- Catches rain that runs through the seam between the fixed roof and the hinged lid of an electrical box, and leads it outside.
- Datum: middle of the seam, at the roof's underside; y towards the lid.
- The seam is 2 mm wide and 560 mm long, up to the outer faces of the box's sides. The sides may be notched.
- The roof's edge is at y -1, the lid's at y 1. The lid's edge swings up and rearward when it opens.
- Hinge nuts hang under both sheets, beginning 10 mm from the seam on each side.
- Cables pass 15 mm below the roof.
- No load but water and shaking.
- 300 a year.

The hinge nuts leave 20 mm of width and the cables 15 mm of depth. A channel 18 mm wide and 10 mm deep fits both and catches drips well to either side of the 2 mm seam.

It is folded from 1.52 mm S235, a sheet thin enough for such short walls and thick enough to weld to the roof.

The front wall reaches the roof, so that it can be welded there and no water creeps past. The rear wall stops 1 mm lower, to let the lid close and open over it.

The channel runs the full 560 mm with open ends, so water leaves outside the box, whichever way the machine leans.

The part in CadQuery (millimetres):

```python
"""Gutter. Its front wall is seam-welded under the roof; the lid swings clear of its rear wall."""

import cadquery as cq

THIN = 1.52
BEND_R = 1.6  # inside radius of an air bend
BOX_W = 560
GUTTER_W, GUTTER_H = 18, 10  # under the seam between roof and lid

inner_y = GUTTER_W / 2 - THIN
floor_z = -GUTTER_H + THIN

result = (
    cq.Workplane("YZ")
    .workplane(offset=-BOX_W / 2)
    .polyline(
        [
            (-GUTTER_W / 2, 0),
            (-GUTTER_W / 2, -GUTTER_H),
            (GUTTER_W / 2, -GUTTER_H),
            (GUTTER_W / 2, -1),
            (inner_y, -1),
            (inner_y, floor_z),
            (-inner_y, floor_z),
            (-inner_y, 0),
        ]
    )
    .close()
    .extrude(BOX_W)
    # inside of the bends
    .edges("|X")
    .edges(">>Z[1]")
    .fillet(BEND_R)
    # outside of the bends
    .edges("|X")
    .edges("<Z")
    .fillet(BEND_R + THIN)
)
```
